- Cushions the end stop of a robot's elbow, one piece at each end of travel.
- Datum: the elbow's axis.
- Groove, in the turning link: 15 mm wide, 11.5 deep, on a 40.5 mm radius, with half-round ends. It may run up to 45° past the pin's place at first contact, and is cut to suit this piece.
- Pin: hardened steel, Ø14, parallel to the axis, its end 0.5 mm above the groove's floor.
- Load: the drive pushes with up to 137 N m, and the arm's weight can add 47. The pin may sink about a tenth of the buffer's length. At full speed, 410° a second, the 8 kg payload alone, 426 mm from the axis, brings 37 J.
- Used rarely, after a control fault; must stay in place between times.
- Some grease. Two in each robot, 800 a year.

At 40.5 mm radius, 137 N m is a push of 3.4 kN. The groove limits the section, so the material has to be stiff: polyurethane of 70 Shore D, which should bear about 25 MPa at a tenth's squeeze.

The buffer is a curved block 14.8 mm wide and 11 high, leaving 0.2 mm in width for glue. It fills 42° of the groove, about 30 mm along the arc, so a tenth is 3 mm. One end is round like the groove's. The other is hollowed to the pin's 7 mm radius, so the pin beds in instead of cutting a line. Once it has sunk 3 mm nearly its whole width bears, and 3.4 kN over 14 × 10.5 mm is 23 MPa. With the arm's weight added it is 31 MPa, past the limit, so this must be tested.

A moving arm is worse. In its 3 mm the buffer takes up about 5.5 J (half of 3.7 kN × 3 mm), and the payload at full speed brings 37 J. At the same stiffness the pin would sink nearly 8 mm and press with 9.5 kN, or 65 MPa. If the drive keeps pushing, its 3.4 kN adds as much energy again on the way, and the pin would sink 11 mm and press with 13.5 kN, or 92 MPa. The buffer as drawn can't keep that to a tenth: it must be renewed after such a hit, and the test must include one.

The shape is flat on both faces, so one outline milled from plate serves both ends: the second piece is turned over.

The part in FreeCAD (millimetres):

```python
"""J3 buffer."""

import math
import FreeCAD as App
import Part
from FreeCAD import Vector

J3_STOP = dict(r=40.5, pin=(14, 36), groove=(15, 11.5), buffer=42)
STOP_GAP, BUFFER_PLAY = 0.5, 0.2  # from a buffer's top to the groove's mouth; off a buffer's width, for its glue


def polar(r, angle):
    return Vector(r * math.cos(math.radians(angle)), r * math.sin(math.radians(angle)), 0)


def buffer_outline(stop):
    """Round the link's axis; its hollow end takes the pin on +x."""
    r, d, angle = stop["r"], stop["pin"][0], stop["buffer"]
    half = (stop["groove"][0] - BUFFER_PLAY) / 2
    inner, outer = r - half, r + half
    y = d / 3  # the flats on both sides of the hollow
    hollow = math.sqrt((d / 2) ** 2 - y ** 2)

    outer_start = Vector(math.sqrt(outer ** 2 - y ** 2), y, 0)
    outer_end = polar(outer, angle)
    inner_end = polar(inner, angle)
    inner_start = Vector(math.sqrt(inner ** 2 - y ** 2), y, 0)
    hollow_start = Vector(r - hollow, y, 0)
    hollow_end = Vector(r + hollow, y, 0)
    round_end = polar(r, angle) + polar(half, angle + 90)

    edges = [
        Part.Arc(outer_start, polar(outer, angle / 2), outer_end).toShape(),
        Part.Arc(outer_end, round_end, inner_end).toShape(),
        Part.Arc(inner_end, polar(inner, angle / 2), inner_start).toShape(),
        Part.LineSegment(inner_start, hollow_start).toShape(),
        Part.Arc(hollow_start, Vector(r, d / 2, 0), hollow_end).toShape(),
        Part.LineSegment(hollow_end, outer_start).toShape(),
    ]
    return Part.Face(Part.Wire(edges))


def buffer_height(stop):
    return stop["groove"][1] - STOP_GAP


result = buffer_outline(J3_STOP).extrude(Vector(0, 0, buffer_height(J3_STOP)))
Part.show(result)
```
